A small servo's motor drives its gear train through this pinion, at up to 13,600 rpm and with 3.4 mN·m at stall. The motor's shaft is 1.0 mm across and stands 4 mm out of its face, which is the datum. The mating wheel is plastic, with module 0.3, 29 teeth, 20° pressure angle and a profile shift of −0.25 modules; its axis is 5.55 mm away, and its teeth lie from 2.3 to 3.6 mm above the face. At assembly the pinion, already on the shaft, must pass through a 4.0 mm hole. 30,000 are needed a year, and they run in grease.

The centre distance settles the count: 2 × 5.55 / 0.3 − 29 = 8 teeth. So few would be undercut and thin at the root, so the profile is shifted outward by 0.25 modules, the opposite of the wheel's. That lessens the undercut but doesn't end it: that would take 0.53 modules, at which the teeth would come to a point. The tips come to 3.15 mm across and pass the 4.0 hole.

Between the bore and the tooth roots only 0.42 mm remains. A plastic pinion would creep there and slip on the shaft, so this one is free-cutting brass, turned and drilled from bar, broached to 0.985 mm and hobbed on that bore. The 0.015 mm of interference has to carry 3.4 mN·m.

It is 2 mm long, flush with the shaft's end, and overlaps the wheel's face by 0.3 below and 0.4 above, so the motor's height need not be exact. A small chamfer at the lower end starts it on the shaft.

The part in build123d (millimetres):

```python
"""Motor pinion; z = 0 is its lower end, 2 mm above the motor's face."""

from math import acos, cos, degrees, pi, radians, sin, tan
from build123d import *

LEAD_IN = 0.2
STAGES = [(0.3, 8, 29, 0.14), (0.3, 9, 38, 0.12), (0.4, 8, 29, 0.12), (0.5, 8, 29, 0.1)]
PRESSURE_ANGLE = 20
SHIFTS = [0.25, 0.35, 0.25, 0.25]  # in modules; pinions are shifted outward, wheels inward
TIP_CLEARANCE, ROOT_RISE = 0.2, 0.45  # in modules
PINION_CLEARANCES = [TIP_CLEARANCE, 0.3, 0.3, TIP_CLEARANCE]  # more room for the wheel's tips where the load pushes two gears together through their play


def polar(radius, angle, centre=(0, 0)):
    return centre[0] + radius * cos(radians(angle)), centre[1] + radius * sin(radians(angle))


PINION_L, PINION_BORE = 2, 0.985
UP = (Align.CENTER, Align.CENTER, Align.MIN)
DOWN = (Align.CENTER, Align.CENTER, Align.MAX)


def teeth(module, count, shift, backlash, clearance):
    """Involute teeth with fully rounded roots; one tooth points along +X."""
    pitch_r = module * count / 2
    tip_r, root_r = pitch_r + (1 + shift) * module, pitch_r - (1 - shift + clearance) * module
    base_r = pitch_r * cos(radians(PRESSURE_ANGLE))
    involute = lambda r: degrees(tan(acos(base_r / r)) - acos(base_r / r))
    half_tooth = degrees((pi / 2 + 2 * shift * tan(radians(PRESSURE_ANGLE)) - backlash / 2) / count) + involute(pitch_r)
    foot_r = max(base_r, root_r + ROOT_RISE * module)
    radii = [foot_r + (tip_r - foot_r) * (k / 4) ** 1.5 for k in range(5)]
    flank = [(r, half_tooth - involute(r)) for r in radii]
    step, edges = 360 / count, []
    for middle in (k * step for k in range(count)):
        rising = [polar(r, middle - a) for r, a in flank]
        falling = [polar(r, middle + a) for r, a in reversed(flank)]
        next_foot = polar(foot_r, middle + step - flank[0][1])
        edges += [Spline(rising), ThreePointArc(rising[-1], polar(tip_r, middle), falling[0]),
                  Spline(falling), ThreePointArc(falling[-1], polar(root_r, middle + step / 2), next_foot)]
    with BuildSketch() as plan:
        make_face(edges)
    return plan.sketch


def pinion_teeth(stage):
    module, count, _, backlash = STAGES[stage]
    return teeth(module, count, SHIFTS[stage], backlash, PINION_CLEARANCES[stage])


def mouth(diameter, size=LEAD_IN):
    """The lead-in of a hole that opens upward at z = 0."""
    with BuildPart() as cone:
        Cone(diameter / 2 - size, diameter / 2 + size, 2 * size, align=DOWN)
    return cone.part


with BuildPart() as pinion:
    extrude(pinion_teeth(0), amount=PINION_L)
    Cylinder(PINION_BORE / 2, PINION_L, align=UP, mode=Mode.SUBTRACT)
    add(mouth(PINION_BORE, LEAD_IN / 2), rotation=(180, 0, 0), mode=Mode.SUBTRACT)

result = pinion.part
```
